A toy robot's leg is a parallelogram that keeps the foot level. Please design its second bar, which runs hidden behind the thigh's own line.

Datum: the upper pin's centre. The upper pin is 5 mm steel. The lower pin, 3 mm steel, is 55.5 mm below and 2 mm ahead. The bar swings ±12° about both, dry, and any play shows as a wobbling foot.

Sideways it has 4.0 mm between two faces. Near the lower end two things are in the way, and both turn ±12° about the lower pin as seen from the bar:
- a wall 0.85 mm behind the lower pin's centre, from 4.2 to 10 mm above it;
- a 10.5 mm round post, centred 15 mm ahead of and 10 mm above the lower pin.

A 50 N press on the robot's head puts about 30 N along the bar, in compression. We need 200,000 a year.

A straight bar between the pins would run into the wall behind the knee, so this one bows forward, by up to 4.6 mm from the line of the pins. There it passes between wall and post at both ends of the swing.

The bow turns the 30 N push into bending: 30 × 4.6 = 138 N mm. I make the bar 4.8 mm wide at the top and 5.6 mm in the bow. Where the 5.0 mm stretch ends, at 3.8 mm thickness, the stress is about 10 MPa, which is little for acetal.

Acetal also runs dry on steel, so the eyes need no bushes. Their bores are 5.1 and 3.1 mm, 0.1 mm over the pins, and the walls round them about 1.4 mm. The 3.8 mm thickness leaves 0.1 mm on each side.

It is a flat shape with two holes: a simple mould, parted at mid thickness.

CAD program (build123d, mm):

```python
"""Leg link."""

from functools import cache
from itertools import pairwise
from build123d import *

PIN_RUN = 0.1
KNEE = (-17, 99)
PIVOT = (-15, 154.5)  # the thigh turns on a shaft in the hip block's barrel, nearly plumb over the knee, so that both soles stay on the floor in a stride
HIP_SHAFT_D = 5
LINK_SET, LINK_X, LINK_BAR = (15, -10), (35.9, 39.7), (4.8, 5.6)  # the parallelogram's second bar: its pins from the thigh's, its faces, its width above and at the knee
LINK_BOW, EYE_WALL = [(-1.7, 120), (-6.1, 103), (-6.3, 93.2)], 1.45  # it bows forward to pass inside the knee block
LINK_PIN_D = 3
TOP_PIN, KNEE_PIN = ((y + LINK_SET[0], z + LINK_SET[1]) for y, z in (PIVOT, KNEE))


@cache
def make_leg_link():
    """A flat bar; its origin is the upper pin, in the middle of its thickness."""
    way = [Vector(spot) - Vector(TOP_PIN) for spot in (TOP_PIN, *LINK_BOW, KNEE_PIN)]
    thin, thick = LINK_BAR
    with BuildPart() as link:
        with BuildSketch():
            for (a, b), wide in zip(pairwise(way), (thin, thin + 0.2, thick, thick - 0.4)):
                SlotCenterPoint((a + b) / 2, b, wide)
            for spot, pin in ((way[0], HIP_SHAFT_D), (way[-1], LINK_PIN_D)):
                with Locations(spot):
                    Circle(pin / 2 + EYE_WALL)
                    Circle((pin + PIN_RUN) / 2, mode=Mode.SUBTRACT)
        extrude(amount=(LINK_X[1] - LINK_X[0]) / 2, both=True)
    return link.part


result = make_leg_link()
```
